Behind a robot's elbow, a hose bundle of 48 mm and a cable bundle of 18 mm hang in a free loop, and they need a common anchor on the arm housing. The housing has two M8 threads in the upright face of an oval boss; the rear one is the datum, and the other lies 32 mm forward and 20 mm down. The hose clamp's middle belongs 238 mm behind the datum and 128 mm below it, and the cable clamp's 268 mm behind and 43 mm below. Both stand on the outer side, close to the boss's face, and lead their bundles backward at 15° below level. Their M6 screws are 79 and 46 mm apart. The swinging loop pulls with up to 100 N in any direction. There is weld spatter about. 400 a year.

Both clamps can share one plane close to the boss, so a flat 6 mm plate carries them. It is mild steel, cut by laser and zinc plated, with no bends.

The plate is an arm about 61 mm wide that runs back from the screws and ends in a cross-piece for the two clamps. The cross-piece is tilted 15°, so the bundles leave at the angle asked for. Its M6 holes are tapped in the plate.

A sideways pull on the hose clamp acts 270 mm from the rear screw. Beside that screw's 9 mm hole 52 mm of width is left, and the stress is 100 × 270 / (52 × 6² / 6) = 87 MPa, well under half of mild steel's yield. The inner corners have 40 mm radii, which keeps the stress even where arm and cross-piece meet.

The part in FreeCAD (millimetres):

```python
"""Loop plate. Its back lies on z = 0, against the boss; x runs forward, y down and z out toward the clamps.
The origin is 62 ahead of the rear screw, the brief's datum, and 122 above it."""

import math
import FreeCAD as App
import Part
from FreeCAD import Vector

CLEARANCE = {8: 9}
HEAD = {6: 10}  # ISO 4762


def rounded(*corners):
    """The face of an anticlockwise polygon whose corners are (x, y, radius)."""
    arcs = []
    for before, (x, y, r), after in zip(corners[-1:] + corners, corners, corners[1:] + corners[:1]):
        corner = Vector(x, y, 0)
        a = Vector(before[0] - x, before[1] - y, 0).normalize()
        b = Vector(after[0] - x, after[1] - y, 0).normalize()
        to_centre = (a + b) * (r / a.cross(b).Length)
        reach = to_centre.dot(a)
        middle = corner + to_centre * (1 - r / to_centre.Length)
        arcs.append((corner + a * reach, middle, corner + b * reach))
    edges = []
    for arc, following in zip(arcs, arcs[1:] + arcs[:1]):
        edges.append(Part.Arc(*arc).toShape())
        edges.append(Part.makeLine(arc[2], following[0]))
    return Part.Face(Part.Wire(edges))


def through(spots, d, thickness):
    return [Part.makeCylinder(d / 2, thickness + 2, Vector(x, y, -1)) for x, y in spots]


def clamp_holes(bore, wall, m, x, y, angle, thickness):
    """The tapped holes for a clamp that stands on top of a plate."""
    height = bore / 2 + wall + 1
    reach = height + HEAD[m] / 2 + 2
    dx, dy = reach * math.cos(math.radians(angle)), reach * math.sin(math.radians(angle))
    return through([(x - dx, y - dy), (x + dx, y + dy)], m, thickness)


STAND_PLATE = 6
LOOP_PLATE_BOLTS = [(-62, 122), (-30, 142)]

blank = rounded(
    (-60, 100, 14), (0, 145, 14), (-255, 225, 40), (-265, 305, 8),
    (-305, 315, 8), (-355, 135, 8), (-320, 125, 8), (-265, 165, 40),
).extrude(Vector(0, 0, STAND_PLATE))

holes = through(LOOP_PLATE_BOLTS, CLEARANCE[8], STAND_PLATE)
holes += clamp_holes(48, 7.5, 6, -300, 250, 75, STAND_PLATE)  # lined bundle clamp 48
holes += clamp_holes(18, 6, 6, -330, 165, 75, STAND_PLATE)  # lined bundle clamp 18

result = blank.cut(holes)
Part.show(result)
```
